We need the plate that closes the discharge end of a screw pump's stator and holds that end of the pump up. Work from the pump's axis. The stator is a tube of 125 mm outside diameter with a cavity 100 across; it must be centred and sealed at its end face. Four M12 tie rods at 56 to each side and 46 above and below pull everything together, with lock nuts on your rear face. A 4 inch weld reducer, 114.3 outside and 102.3 inside, is welded to that face.

The deck is 66.6 below the axis. Two feet, 6.35 thick and 22 wide, lie on it at 66 to each side and are welded under the plate. The relief valve opens at 6 bar. Corrosive sludge at up to 60 °C. Twelve a year.

Six bar on the stator's 125 mm face is 7.4 kN, or 1.8 kN for each tie rod. A flat plate of 15.88 mm 316 carries that. It is laser-cut and drilled, with only the seat left to mill.

The seat is 125.2 mm across and 4 deep, and centres the stator. It is milled after the reducer is welded on, because the ring seam pulls the plate out of flat and the stator seals on that face. The port is 104 mm, so the cavity's 100 mm circle stays fully open.

The tie rods have 13.5 mm holes. They begin 3 mm outside the seat, and the nuts clear the reducer by 5 mm. The plate is 140 wide, which leaves 7 mm of metal outside the holes. Its lower edge is straight, 60.3 below the axis, and sits on the two feet. Between them the rim bulges down to a radius of 66, just clear of the deck, to keep metal under the seat.

CAD program (CadQuery, mm):

```python
"""Outlet flange. The pump's axis is x = y = 0; y runs down, and z to the rear from the face with the stator's seat."""

import cadquery as cq

T6 = 6.35
T16 = 15.88
CLEAR = {6: 6.6, 8: 9, 10: 11, 12: 13.5}
DECK_Z = 279
DECK_TOP = DECK_Z + T6
PUMP_Z = 352
STATOR_D = 125
STATOR_SEAT = 4
ROTOR_D = 60
ECCENTRIC = 10
ROTOR_SWEEP = ROTOR_D + 4 * ECCENTRIC  # its lobes stand off its axis, and that axis orbits by as much
STATOR_PORT = ROTOR_SWEEP + 4
TIE_RODS = [(x, z) for x in (-56, 56) for z in (-46, 46)]

bore = STATOR_PORT
bolt_d = CLEAR[12]
bolts = TIE_RODS

foot = PUMP_Z - DECK_TOP - T6
result = (
    cq.Workplane("XY")
    .polyline([(-70, foot), (-70, -52), (-52, -70), (52, -70), (70, -52), (70, foot)])
    .close()
    .extrude(T16)
    .edges("|Z")
    .filter(lambda e: e.Center().y < 0)
    .fillet(6)
    .union(cq.Workplane("XY").circle(66).extrude(T16))
    .faces("<Z")
    .workplane(origin=(0, 0, 0))
    .cboreHole(bore, STATOR_D + 0.2, STATOR_SEAT)
    .faces("<Z")
    .workplane(origin=(0, 0, 0))
    .pushPoints(bolts)
    .hole(bolt_d)
)
```
